Please design the link between shoulder pitch and upper-arm roll of a hand-guided arm, 200 a year.

Datum is the shoulder axis (along y) at the middle of its servo; z runs along the link. The servo's horn face is at y = -14.5 and an idler wheel's face at y = +14.5; the idler can slide out 0.5. Both are 16 across with four pilots for 2 mm screws on a 12 circle, 3 deep at most. The case between them sweeps a 13.8 radius on the link's side as the joint turns ±101°.

The roll servo sits with its back at z = 71, axis on z. Its case is 20 in x and runs from y = -9.5 to 24.5. The back has a 6 mm centre bore, four 2 mm screw holes on 16 x 30, and cable sockets at y = 10, x = ±8 that must stay reachable.

An optional balance spring has 10 mm seats on the shoulder axis, out to y = 26 and -31, and a leg at y = 25, z = 7. The shoulder gives way at 0.93 N m.

A fork holds the shoulder servo from both sides, so its output bush isn't twisted. Inside it is 29.5 wide over a 29 stack. One cheek bears on the horn and the idler slides out to the other, so the screws don't bend the cheeks. The throat lies 14.5 from the axis and clears the turning case by 0.7. Only the horn passes torque: 930 / (4 x 6) = 39 N on each of its screws.

Above the fork the section is an H: a 6 mm post and a 4 mm wall, both 22 wide, joined by an 8 mm web with a window. It leaves straight ways for a screwdriver to the four screws under the roll servo. One way passes through the spring block. The servo's flange is 2.5 thick and notched at both sockets; a spigot centres the case and a 1.5 mm lip lines it up for the screws.

It is a PLA print, made lying on its back so that layers run round the fork. Pegs and a slotted block wait for the optional spring.

The part in CadQuery (millimetres):

```python
"""Upper arm."""

import math
import cadquery as cq

SERVO_W, SERVO_L, SERVO_H = 20, 34, 23
SERVO_NEAR = 9.5
SERVO_MID = SERVO_L / 2 - SERVO_NEAR
CASE_PITCH_X, CASE_PITCH_Y = 30, 16
NEAR_HOLES = [(SERVO_MID - CASE_PITCH_X / 2, s * CASE_PITCH_Y / 2) for s in (1, -1)]
FAR_HOLES = [(SERVO_MID + CASE_PITCH_X / 2, s * CASE_PITCH_Y / 2) for s in (1, -1)]
HORN_D, HORN_H, HORN_PCD = 16, 3, 12
JOURNAL_D = 6
SOCKET_X = 10
SOCKET_Y = 8
PLUG_WAY_L, PLUG_WAY_W = 10.5, 4.8  # where a plug is drawn out through a print
SEAT_PLAY = 0.3
SPIGOT_L, SPIGOT_PLAY = 1.25, 0.2
KEY_W, KEY_T, KEY_H = 11, 1.5, 1.5  # the lip that clocks a servo on its flange
LEAD_IN = 0.5
SCREW_CLEAR, DRIVER_HOLE = 2.3, 4.4
CHEEK_GRIP = 2.25  # 5 mm screws enter 2.75; horn and idler take 3 at most
FLANGE_T = 2.5
FORK_IN = SERVO_H / 2 + HORN_H
FORK_PLAY = 0.5  # one cheek bears on the horn; the idler slides out of its bore by this much to meet the other
CRADLE_H, CRADLE_T, CRADLE_ARC, CRADLE_PLAY = 1.25, 1.1, 120, 0.1  # inside each cheek, round horn and idler
CHEEK_BEVEL = 0.8
FORK_OUT = 18.5
THROAT = 14.5
PEG_D = 10
SERVO_3_FACE = 94
ARM_HALF, ARM_SHELF, ARM_POST = 11, 19.5, (-5, 1)
ARM_WEB_T, ARM_WINDOW = 8, (36, 64)
ARM_PEGS = (26, -31)
ARM_BLOCK_X, ARM_BLOCK_Z, ARM_BLOCK_END = (-11, -4.5), (3.5, 10.5), 28
SPRING_SLOT_W, SPRING_SLOT_DEPTH = 1.5, 6
ARM_BLOCK_WAY = 4  # for screw and driver through the block


def box(x, y, z):
    """A block between the given limits."""
    return (
        cq.Workplane("XY", origin=(x[0], y[0], z[0]))
        .box(x[1] - x[0], y[1] - y[0], z[1] - z[0], centered=False)
    )


def screw_holes(seat, points, grip, reach):
    """Clearance holes under the seats, and the way for head and driver above them."""
    clearance = (
        cq.Workplane(seat).workplane(offset=-grip - 0.1)
        .pushPoints(points).circle(SCREW_CLEAR / 2).extrude(grip + 0.2)
    )
    driver = cq.Workplane(seat).pushPoints(points).circle(DRIVER_HOLE / 2).extrude(reach)
    return clearance.union(driver)


def fork_gap(radius, throat):
    """The room between a fork's cheeks, with its throat toward +z. Their inner edges are bevelled, to slide over horn and idler and to wipe a stray wire aside.
    A cradle on each cheek stops and centres the fork on its wheel."""
    faces = {-1: -FORK_IN, 1: FORK_IN + FORK_PLAY}
    seat = HORN_D / 2 + CRADLE_PLAY
    gap = box((-radius - 1, radius + 1), (faces[-1], faces[1]), (-radius - 1, throat))
    for side, face in faces.items():
        bevel = [
            (radius - CHEEK_BEVEL, face),
            (radius + CHEEK_BEVEL, face + 2 * side * CHEEK_BEVEL),
            (radius + CHEEK_BEVEL, face),
        ]
        round_end = cq.Workplane("XY").polyline(bevel).close().revolve(180, (0, 0, 0), (0, 1, 0))
        straight = cq.Workplane("XY").polyline(bevel).close().extrude(throat)
        gap = gap.union(round_end).union(straight).union(straight.mirror("YZ"))
    for side, face in faces.items():
        cradle = (
            cq.Workplane("XY")
            .polyline([
                (seat, face),
                (seat, face - side * CRADLE_H),
                (seat + CRADLE_T, face - side * CRADLE_H),
                (seat + CRADLE_T + CRADLE_H, face),
            ])
            .close()
            .revolve(CRADLE_ARC, (0, 0, 0), (0, 1, 0))
            .rotate((0, 0, 0), (0, 1, 0), 270 - CRADLE_ARC / 2)
        )
        gap = gap.cut(cradle)
    return gap


back = SERVO_3_FACE - SERVO_H
under = back - FLANGE_T

arm = (
    cq.Workplane("XZ")
    .moveTo(-ARM_HALF, 0)
    .threePointArc((0, -ARM_HALF), (ARM_HALF, 0))
    .lineTo(ARM_HALF, ARM_SHELF)
    .lineTo(-ARM_HALF, ARM_SHELF)
    .close()
    .extrude(FORK_OUT, both=True)
    .cut(fork_gap(ARM_HALF, THROAT))
)

# an H: post, web and wall
post = box((-ARM_HALF, ARM_HALF), ARM_POST, (ARM_SHELF, under)).edges("|Z").fillet(2)
wall = box((-ARM_HALF, ARM_HALF), (FORK_IN, FORK_OUT), (ARM_SHELF, under))
web = box((-ARM_WEB_T / 2, ARM_WEB_T / 2), (ARM_POST[1], FORK_IN), (ARM_SHELF, under))
window = (
    cq.Workplane("YZ")
    .center((ARM_POST[1] + FORK_IN) / 2 + 1, sum(ARM_WINDOW) / 2)
    .slot2D(ARM_WINDOW[1] - ARM_WINDOW[0], FORK_IN - ARM_POST[1] - 4, 90)
    .extrude(ARM_HALF, both=True)
)
arm = arm.union(post).union(wall).union(web).cut(window)

# The plate under the servo's back, notched so that its two plugs can be drawn.
margin = ARM_HALF - SERVO_W / 2
flange_plane = cq.Plane(origin=(0, 0, under), xDir=(0, 1, 0), normal=(0, 0, 1))
plug_ways = (
    cq.Workplane(flange_plane)
    .pushPoints([(SOCKET_X, s * (SOCKET_Y + 2)) for s in (1, -1)])
    .rect(PLUG_WAY_L, PLUG_WAY_W + 4)
    .extrude(FLANGE_T)
)
flange = (
    cq.Workplane(flange_plane)
    .center(SERVO_MID, 0)
    .rect(SERVO_L + 2 * margin, SERVO_W + 2 * margin)
    .extrude(FLANGE_T)
    .edges("|Z").fillet(2)
    .cut(plug_ways)
)

# A pilot that centres the link in the bore of the servo's back.
spigot = (
    cq.Workplane("XY", origin=(0, 0, back))
    .circle((JOURNAL_D - SPIGOT_PLAY) / 2)
    .extrude(SPIGOT_L)
    .faces(">Z").edges().chamfer(LEAD_IN)
)

# A low lip on the flange, along the servo's near end.
inner = -SERVO_NEAR - SEAT_PLAY / 2
key = (
    cq.Workplane("YZ", origin=(0, 0, back))
    .polyline([
        (inner - KEY_T, -FLANGE_T),
        (inner + KEY_T, -FLANGE_T),
        (inner + KEY_T, 0),
        (inner, 0),
        (inner, KEY_H - LEAD_IN),
        (inner - LEAD_IN, KEY_H),
        (inner - KEY_T, KEY_H),
    ])
    .close()
    .extrude(KEY_W / 2, both=True)
)
arm = arm.union(flange).union(spigot).union(key)

# mandrels and a slotted block for a shoulder spring; none is fitted
for end in ARM_PEGS:
    face = math.copysign(FORK_OUT, end)
    arm = arm.union(cq.Workplane("XZ", origin=(0, face, 0)).circle(PEG_D / 2).extrude(face - end))
slot = sum(ARM_BLOCK_Z) / 2
arm = arm.union(box(ARM_BLOCK_X, (FORK_OUT, ARM_BLOCK_END), ARM_BLOCK_Z)).cut(
    box(
        ARM_BLOCK_X,
        (ARM_BLOCK_END - SPRING_SLOT_DEPTH, ARM_BLOCK_END),
        (slot - SPRING_SLOT_W / 2, slot + SPRING_SLOT_W / 2),
    )
)

wheel_holes = [(HORN_PCD / 2, 0), (0, HORN_PCD / 2), (-HORN_PCD / 2, 0), (0, -HORN_PCD / 2)]
horn_seat = cq.Plane(origin=(0, -FORK_IN - CHEEK_GRIP, 0), xDir=(1, 0, 0), normal=(0, -1, 0))
idler_seat = cq.Plane(origin=(0, FORK_IN + FORK_PLAY + CHEEK_GRIP, 0), xDir=(1, 0, 0), normal=(0, 1, 0))
case_seat = cq.Plane(origin=(0, 0, under), xDir=(0, 1, 0), normal=(0, 0, -1))
arm = (
    arm
    .cut(screw_holes(horn_seat, wheel_holes, CHEEK_GRIP, 20))
    .cut(screw_holes(idler_seat, wheel_holes, CHEEK_GRIP, 20))
    .cut(screw_holes(case_seat, NEAR_HOLES + FAR_HOLES, FLANGE_T, under - THROAT + 1))
)
block_way = (
    cq.Workplane("XY", origin=(-CASE_PITCH_Y / 2, FAR_HOLES[0][0], ARM_BLOCK_Z[0]))
    .circle(ARM_BLOCK_WAY / 2)
    .extrude(ARM_BLOCK_Z[1] - ARM_BLOCK_Z[0])
)

result = arm.cut(block_way)
```
